Carries one geared rotor of a toy quadcopter in its bearings. Heights in mm from the lower bush's lower face, up positive.
- Two oiled bronze bushes, bore 1.5 and length 1.5, at 0 to 1.5 and 2.7 to 4.2.
- A plastic gear wheel starts at 4.3. Its bore is 1.32, 3.4 deep, with a lead-in at the mouth. The propeller is fixed to the wheel, so the shaft does not transmit the driving torque.
- The wheel lifts with up to 0.33 N and must not climb out of the bushes.
- Below the lower bush there is a space 1.0 high and 3.1 across.
- Speed up to 12,800 rpm, side load from the teeth about 0.6 N.
- Assembly: the shaft goes in from below through both bushes, then the wheel is pressed on from above.
- 800,000 a year are needed.

A pin with a head, needed by the hundred thousand, is a job for cold heading. I use stainless 304 wire and knurl the upper end.

The journal is 1.46 mm, which gives 0.04 mm of play in the bushes. The head, 2.6 mm across and 0.6 thick, takes the lift against the lower bush: 0.33 N on 3.5 mm² is 0.09 MPa, light for oiled bronze. It sits 0.1 mm below the bush and fits the space there.

The end that enters the wheel is stepped down to 1.4 mm. It therefore passes both bushes without scraping them, yet is 0.08 mm over the wheel's bore and grips. The step lies just inside the bore's lead-in, so the journal does not bear on the plastic. A small taper at the tip starts the press. Overall length is 8.4 mm.

CAD program (CadQuery, mm):

```python
"""Rotor shaft. z = 0 is the upper face of its head, 0.1 below the lower bush's lower face.

WHEEL_Z, SHAFT_Z and SHAFT_TOP are heights above the soles of the aircraft's feet; the lower bush's lower face is at 22.7 there.
"""

import cadquery as cq

WHEEL_Z = 27.0
BUSH_BORE = 1.5
BUSH_PLAY = 0.04
SHAFT_D, SHAFT_HEAD_D, SHAFT_HEAD_H = BUSH_BORE - BUSH_PLAY, 2.6, 0.6
SHAFT_Z = 22.6
SHAFT_TOP = 30.4
KNURL_D = 1.4


def turned_part(*points):
    """A solid of revolution about z through (r, z) points."""
    return cq.Workplane("XZ").polyline(points).close().revolve(360, (0, 0), (0, 1))


def shaft_profile():
    r, head, length = SHAFT_D / 2, SHAFT_HEAD_D / 2, SHAFT_TOP - SHAFT_Z
    end, step = KNURL_D / 2, WHEEL_Z - SHAFT_Z + 0.1
    return [(0, -SHAFT_HEAD_H), (head - 0.2, -SHAFT_HEAD_H), (head, 0.2 - SHAFT_HEAD_H), (head, 0), (r, 0),
            (r, step), (end, step + 0.1), (end, length - 0.3), (end - 0.15, length), (0, length)]


result = turned_part(*shaft_profile())
```
